For a 26 mm automaton bird, the lower half of the beak must open on each note and shut between notes. Take the pivot as origin, x forward, y up.
- The pivot is a 0.6 mm pin across a slot 0.9 mm wide in the head.
- The fixed upper beak's lower edge runs from (1.1, 0.9) to (3.8, -0.6). Shut, the two should look like one beak.
- A hook works behind the pivot, between x = -2.2 and -1.2. At rest its underside is at y = 0.07 and pressed down by a spring; on each note it rises 0.85 mm. It can only push down.
- There is no room for a spring at the beak.
- The bird sings upright. It should gape about 30°, and match the painted upper beak.
- 120 a year.

The hook only pushes down, so it can shut the beak but not open it. I let weight open it: the beak's blade reaches 3.3 mm ahead of the pin, and only a thin lever lies behind, so it falls as soon as the hook rises. The turning moment is tiny, and free movement after painting has to be tested.

The rear lever ends in a 0.8 mm disc at (-1.6, -0.35), just under the hook. A rise of 0.85 mm on this 1.64 mm lever gives 30°.

It is one flat profile, laser cut from 0.8 mm brass, which leaves 0.05 mm on each side in the slot. The bore is 0.7 mm on the 0.6 mm pin, loose enough not to bind. Bore, hub and rear lever are masked from paint. The blade's root moves in the slot too, so its coat is kept to 0.02 mm a side, which leaves 0.03 mm there. The blade's upper edge follows the upper beak about 0.2 mm below it, so paint doesn't stick the two together.

CAD program (build123d, mm):

```python
"""Lower beak. The pivot is at (7.6, 54.7) here, not at the origin; x runs forward and y up."""

import math
from build123d import *

def bearing(a, b):
    return math.degrees(math.atan2(b[1] - a[1], b[0] - a[0]))


ARM_T = 0.8
BEAK_PIN = (7.6, 54.7)
BEAK_TIP = (6, 54.35)
BIRD_BORE = 0.7


def rounded(corners):
    """A face through (x, y) or (x, y, radius of that corner)."""
    spots, marks = [Vector(c[0], c[1]) for c in corners], []
    for k, here in enumerate(spots):
        back, on, radius = (spots[k - 1] - here).normalized(), (spots[(k + 1) % len(spots)] - here).normalized(), (*corners[k], 0)[2]
        half = math.radians(back.get_angle(on)) / 2
        leg = min(radius / math.tan(half), 0.49 * (spots[k - 1] - here).length, 0.49 * (spots[(k + 1) % len(spots)] - here).length)
        marks.append((here + back * leg, here + (back + on).normalized() * leg * (1 - math.sin(half)) / math.cos(half), here + on * leg) if radius else (here,))
    arcs = [Edge.make_three_point_arc(*m) for m in marks if len(m) == 3]
    face = Face(Wire(arcs + [Edge.make_line(a[-1], b[0]) for a, b in zip(marks, marks[1:] + marks[:1])]))
    return face if face.normal_at().Z > 0 else -face


def bar(width, *points, mode=Mode.ADD):
    """Adds a strip with round ends through the points."""
    for a, b in zip(points, points[1:]):
        with Locations(((a[0] + b[0]) / 2, (a[1] + b[1]) / 2)):
            SlotCenterToCenter(math.dist(a, b), width, rotation=bearing(a, b), mode=mode)


def discs(diameter, *points, mode=Mode.ADD):
    with Locations(*points):
        Circle(diameter / 2, mode=mode)


def holes(diameter, *points):
    discs(diameter, *points, mode=Mode.SUBTRACT)


with BuildPart() as beak:
    with BuildSketch():
        add(rounded([(7.8, 54.1), (9.8, 54.1), (11.1, 54, 0.05), (8.6, 55.4), (7.8, 55.3)]))
        bar(0.5, BEAK_TIP, BEAK_PIN)
        discs(0.8, BEAK_TIP)
        discs(1.6, BEAK_PIN)
        holes(BIRD_BORE, BEAK_PIN)
    extrude(amount=ARM_T)

result = beak.part
```
